- Job: the floor of an eight-arm spraying drone's body. It ties the arm roots together and carries tank, legs and electronics.
- Datum: body centre, nose toward +y, sizes in mm.
- Arm forks: eight, at 22.5° and every 45°. Front faces at 190, 50 wide. M4 threads 19 and 38 behind that face, 21 either side of the arm line.
- Arms swing down 3 mm outside those faces.
- Side walls: eight, every 45° from +x, 1.5 thick, centred at 181.5, each with a tab 30 wide.
- Leg posts: M4 studs at x ±96, y ±125 and ±153.
- Tank posts: M6 at (±156, ±57).
- Circuit board: four M3 posts on the axes at radius 72.
- Nose bracket: M4 at (±24, 171).
- Cable grommets for 12 mm holes: (-15, -166) and (0, 166).
- Load: each fork pulls outward with up to 1.8 kN; the tank pulls down with up to 950 N.
- Spray and dew; the shop can't cut carbon sheet.
- 200 a year.

The arm loads lie in the plate's own plane, so a thin flat sheet is enough. I use 2 mm 6061-T6, laser-cut and anodised black against the spray.

At a fork, 1.8 kN crosses a strip 50 mm wide, less two 4.5 mm holes: 1,800 / (41 x 2) = 22 MPa. Shared by four M4 screws, it bears on the hole edges with 1,800 / (4 x 4 x 2) = 56 MPa. Both are low for this alloy. The tank's posts stand between fork screws, so the sheet hardly bends there.

The outline has sixteen sides. Eight short ones, 50 mm long, end flush with the forks, so the arms can swing past. Eight longer ones run just outside the walls.

The wall slots are 2 mm wide for 1.5 mm tabs, which lets all eight walls drop in together. Screw holes have normal clearance: 3.4, 4.5 and 6.6 mm. Everything is a through-cut from one side.

The part in build123d (millimetres):

```python
"""Lower plate."""

from math import atan2, cos, degrees, hypot, radians, sin
from build123d import *

CLEAR = {3: 3.4, 4: 4.5, 5: 5.5, 6: 6.6}
ROOT_R = 190
ARMS = range(8)
ARM_ANGLES = [22.5 + 45 * k for k in ARMS]
PLATE_T = 2
WALL_R = 181.5
TAB_L = 30
SLOT_W = 2
LEAD_GROMMETS, LEAD_GROMMET = [(-15, -166), (0, 166)], 12
BOARD_SCREW_R = 72
NOSE_SCREWS = [(-24, 171), (24, 171)]
FORK_W = 50
FORK_SCREWS = [(x, y) for x in (-38, -19) for y in (-21, 21)]
SHOULDER = Vector(165, 139, 372)
CLAMP_X = 96
CLAMP_PITCH = 28
RODS = [(x, y) for x in (-156, 156) for y in (-57, 57)]


def polar(radius, angle):
    return (radius * cos(radians(angle)), radius * sin(radians(angle)))


def circle_of(radius, count, start=0):
    return [polar(radius, start + 360 * k / count) for k in range(count)]


def round_the_body(points):
    """Points of an arm root, repeated at every arm."""
    return [polar(hypot(ROOT_R + x, y), a + degrees(atan2(y, ROOT_R + x))) for a in ARM_ANGLES for x, y in points]


STANDOFFS = [(sx * CLAMP_X, sy * SHOULDER.Y + dy * CLAMP_PITCH / 2) for sx in (-1, 1) for sy in (-1, 1) for dy in (-1, 1)]
BOARD_SCREWS = circle_of(BOARD_SCREW_R, 4)


def plate_outline():
    with BuildSketch() as sketch:
        Polygon(*round_the_body([(0, -FORK_W / 2), (0, FORK_W / 2)]), align=None)
        with Locations(*round_the_body(FORK_SCREWS), *STANDOFFS):
            Circle(CLEAR[4] / 2, mode=Mode.SUBTRACT)
        with PolarLocations(WALL_R, 8):
            SlotCenterToCenter(TAB_L + 0.2, SLOT_W, rotation=90, mode=Mode.SUBTRACT)
    return sketch.sketch


with BuildPart() as plate:
    extrude(plate_outline(), PLATE_T)
    for d, places in ((CLEAR[6], RODS), (CLEAR[3], BOARD_SCREWS), (CLEAR[4], NOSE_SCREWS), (LEAD_GROMMET, LEAD_GROMMETS)):
        with Locations(*places):
            Hole(d / 2)

result = plate.part
```
